We need the hub of a robot's drive wheel. It sits on an in-wheel reducer and carries a polyurethane tyre, 140 mm across and 36 mm wide, that is moulded onto it.

Measure from the reducer's flange face outward. A drum of 89.95 mm diameter stands out 33 mm from the flange. The flange is 116 mm across and has six M5 threads on a 104 mm circle. Outside, at 36 mm, a cover disc seats on the hub with an 89.94 mm spigot 2 mm long, and the same six screws pass through it.

Peak torque is 25 N m. The tyre bears 360 N and is scrubbed sideways when the robot turns on the spot. Hall floors, dry. Two per robot make 1,600 a year.

Everything here is round, so I turn a ring from thick aluminium tube in two chuckings: 120 mm outside, 90 mm bore, 36 mm wide. The bore runs through at one size and centres both the drum and the disc's spigot. Chamfers at both ends help them in.

Six 5.5 mm holes on the 104 mm circle lie near the middle of the 15 mm wall. At 25 N m the screws share 25/0.052 = 480 N, about 80 N each, which their clamping carries by friction.

A smooth cylinder would leave the tyre's side load to the bond alone. A rib 3 mm high, set in 3 mm from each face, gives the polyurethane a shoulder on both sides. The tyre is still 7 mm thick over the rib and 10 mm beside it.

CAD program (FreeCAD, mm):

```python
"""Hub. z runs outward from its inner face."""

import FreeCAD as App
import Part
from FreeCAD import Vector
from math import cos, radians, sin

CLEARANCE = {3: 3.4, 4: 4.5, 5: 5.5, 6: 6.6, 8: 8.4}
LEAD_IN = 0.5
TYRE_X = (180, 216)
HUB_R = 60
DRUM_D = 90
WHEEL_SCREW_R = 52
HUB_RIB_R, HUB_RIB_INSET = 63, 3  # keys the tyre


def circle(radius, angles):
    return [(radius * cos(radians(a)), radius * sin(radians(a))) for a in angles]


def span(pair):
    return pair[1] - pair[0]


def turned(*profile):
    """A solid of revolution about z through the points (diameter, z)."""
    points = [Vector(d / 2, 0, z) for d, z in profile]
    face = Part.Face(Part.makePolygon(points + points[:1]))
    return face.revolve(Vector(0, 0, 0), Vector(0, 0, 1), 360)


WHEEL_SCREWS_AT = circle(WHEEL_SCREW_R, range(0, 360, 60))

width = span(TYRE_X)
hub = turned(
    (DRUM_D + 2 * LEAD_IN, 0),
    (2 * HUB_R, 0),
    (2 * HUB_R, HUB_RIB_INSET),
    (2 * HUB_RIB_R, HUB_RIB_INSET),
    (2 * HUB_RIB_R, width - HUB_RIB_INSET),
    (2 * HUB_R, width - HUB_RIB_INSET),
    (2 * HUB_R, width),
    (DRUM_D + 2 * LEAD_IN, width),
    (DRUM_D, width - LEAD_IN),
    (DRUM_D, LEAD_IN),
)
for x, y in WHEEL_SCREWS_AT:
    hub = hub.cut(Part.makeCylinder(CLEARANCE[5] / 2, width, Vector(x, y, 0)))

result = hub
Part.show(result)
```
